- Plain bearing for a drone's retracting leg. One piece must serve two places.
- Place A, the leg pivot: an 8.5 mm hole in a 4 mm cheek, datum its outer face. A 6 mm steel pin swings 75°. The leg moves 0.2 mm from the cheek's inner face. Load in a hard landing: 1.4 kN.
- Place B, the lead screw: an 8.5 mm hole in an 8 mm wall, with one bush from each side. A 6 mm journal turns at 330 rpm.
- In B, a thrust bearing's race sits 1 mm off the inner face, inside a 12.1 mm bore. An M5 nut runs 1.1 mm off the outer face and presses with 2.3 kN in a hard landing.
- Greased at assembly, some dust.
- 1,200 a year.

Slow motion under high load suits greased phosphor bronze. I turn and ream the bush in one chucking, so that the bore is square to the flange.

The shank is 8.53 mm, a 0.03 mm press fit. The bore is 6.05 mm, which gives the pin 0.05 mm of play before pressing.

The shank is 3.9 mm long. In the cheek it stays 0.1 mm below the inner face, so the leg cannot rub on it. In the 8 mm wall two of them leave 0.2 mm between their ends.

A flange 1 mm thick and 11 mm across stops the bush at the right depth. At the screw it is also the thrust face: it fills the space to the race and leaves the nut 0.1 mm of play. With the flange, the bore is 4.9 mm long, so the pivot presses with 1,400 / (6 × 4.9) = 48 MPa.

CAD program (CadQuery, mm):

```python
"""Retract bush."""

import cadquery as cq

PRESS = 0.03
BUSH_BORE, BUSH_D, BUSH_PLAY = 6, 8.5, 0.05
RETRACT_CHEEK_T = 4

bore = BUSH_BORE
seat = BUSH_D
length = RETRACT_CHEEK_T - 0.1
flange_t = 1

r, flange = (seat + PRESS) / 2, bore / 2 + 2.5
bore_r = (bore + BUSH_PLAY) / 2

bush = (
    cq.Workplane("XZ")
    .polyline([
        (bore_r, -flange_t),
        (flange, -flange_t),
        (flange, 0),
        (r, 0),
        (r, length - 0.6),
        (r - 0.2, length),
        (bore_r, length),
    ])
    .close()
    .revolve(360, (0, 0), (0, 1))
)

result = bush
```
